This floor closes the top of a patrol robot's frame against spray and carries the body. Datum: the frame's middle, on the rails' top face; y runs rearward. The rails, 30 mm wide at x = ±175, have M6 threads at y = -420, -220, -157, -69, -10, 200 and 410. Body angles bolt on with M6 at x = ±216, y = -400, 0 and 400. A battery 260 x 220 mm, centred at y = 105, must lift out, and hands must reach the motor controllers, whose faces lie at y = 428. One gasketed cover, screwed down at the threads at y = -10, 200 and 410, closes the way to both. Two air outlets need 125 mm square openings near the front, each with four M4 screws, 135 mm apart across the robot and 90 mm along it. Cable looms rise through 44 mm grommets at (±100, -172), and two 15.5 mm plugs at (±110, 440). Side panels between x = 296 and 321 end 17 mm below the datum and need covering. Rain can get in. Sixty a year.

I make it from one sheet of 2 mm 5052, 992 mm long, so no seam lies over the electrics below. It is laser cut and powder coated. Each long edge folds down over the side panel's top and ends flush with its outer face, 0.4 mm above the panel. Most water runs down the outside, but a little can creep in through that gap.

The battery opening is 304 x 250 mm, which leaves 22 mm at each side and at least 13 mm at the ends. A second opening, 304 x 160 mm, ends 18 mm short of the controllers' faces. Both stop at x = ±152, so the sheet still rests on the rails, which begin at ±160.

Fourteen 6.6 mm holes take the M6 screws into the rails, and six 8.7 mm holes take pressed nuts for the body angles. The outlets sit side by side at y = -392 with a 29 mm web between them. Six 6 mm drain holes lie at x = ±197, outside the rails, so the water does not drip on to them. Each takes a push-in duckbill valve, which lets water out and keeps wheel spray from coming up.

CAD program (CadQuery, mm):

```python
"""Deck. The origin lies on the ground, 427 mm below the datum on the rails' top face."""

import math

import cadquery as cq

PLUG_PORT_D = 18
DAMPER_X = 175
FRAME_Z = 427
POWER_BOLTS_Y = (-420, -220)
POST_BOLTS_Y = (-157, -69)
HATCH_BOLTS_Y = (-10, 200, 410)
SKIN = 2
DECK_Z, DECK_X, DECK_Y = FRAME_Z + SKIN, 297, 496
DECK_PORT = (100, -172)
DECK_PORT_D = 44
TAIL_PORT = (110, 440)
DECK_DRAINS = [(197, y) for y in (-450, -10, 450)]
HATCH_X = 152
HATCHES_Y = ((-18, 232), (250, 410))
FENDER_OUT = 321
FENDER_TOP = 410
ANGLE_BOLT_X = 216
ANGLE_BOLTS_Y = (-400, 0, 400)
OUTLET_AT = (77, -392)
VENT_CUT = 125
VENT_SCREW = (67.5, 45)


def corners(u, v):
    return [(u, v), (-u, v), (-u, -v), (u, -v)]


def both(half):
    """The points, then their mirror images in the opposite order."""
    return [*half, *((-x, y) for x, y in half[::-1])]


# The folded sheet; every inside bend radius is one thickness
slope = math.atan2(DECK_Z - FENDER_TOP - SKIN, FENDER_OUT - DECK_X)
outer = [(FENDER_OUT, FENDER_TOP + SKIN), (DECK_X, DECK_Z)]
inner = [
    (FENDER_OUT - SKIN * math.sin(slope), FENDER_TOP + SKIN - SKIN * math.cos(slope)),
    (DECK_X - SKIN * math.tan(slope / 2), FRAME_Z),
]
deck = (
    cq.Workplane("XZ")
    .polyline(both(outer) + both(inner)[::-1])
    .close()
    .extrude(DECK_Y, both=True)
)
deck = deck.edges("|Y").filter(lambda e: abs(e.Center().z - DECK_Z) < 0.01).fillet(2 * SKIN)
deck = deck.edges("|Y").filter(lambda e: abs(e.Center().z - FRAME_Z) < 0.01).fillet(SKIN)

# Hatches
for y0, y1 in HATCHES_Y:
    hatch = (
        cq.Workplane("XY", origin=(0, (y0 + y1) / 2, FRAME_Z))
        .rect(2 * HATCH_X, y1 - y0)
        .extrude(SKIN)
        .edges("|Z")
        .fillet(12)
    )
    deck = deck.cut(hatch)

# Bolt holes, ports and drains
deck = (
    deck.faces(">Z")
    .workplane(origin=(0, 0, DECK_Z))
    .pushPoints(both([(DAMPER_X, y) for y in POWER_BOLTS_Y + POST_BOLTS_Y + HATCH_BOLTS_Y]))
    .hole(6.6)
    .pushPoints(both([(ANGLE_BOLT_X, y) for y in ANGLE_BOLTS_Y]))
    .hole(8.7)
    .pushPoints(both([DECK_PORT]))
    .hole(DECK_PORT_D)
    .pushPoints(both(DECK_DRAINS))
    .hole(6)
    .pushPoints(both([TAIL_PORT]))
    .hole(PLUG_PORT_D)
    .pushPoints([(x + u, y + v) for x, y in both([OUTLET_AT]) for u, v in corners(*VENT_SCREW)])
    .hole(4.5)
)

# Vent cutouts
vents = (
    cq.Workplane("XY", origin=(0, 0, FRAME_Z))
    .pushPoints(both([OUTLET_AT]))
    .rect(VENT_CUT, VENT_CUT)
    .extrude(SKIN)
    .edges("|Z")
    .fillet(2)
)

result = deck.cut(vents)
```
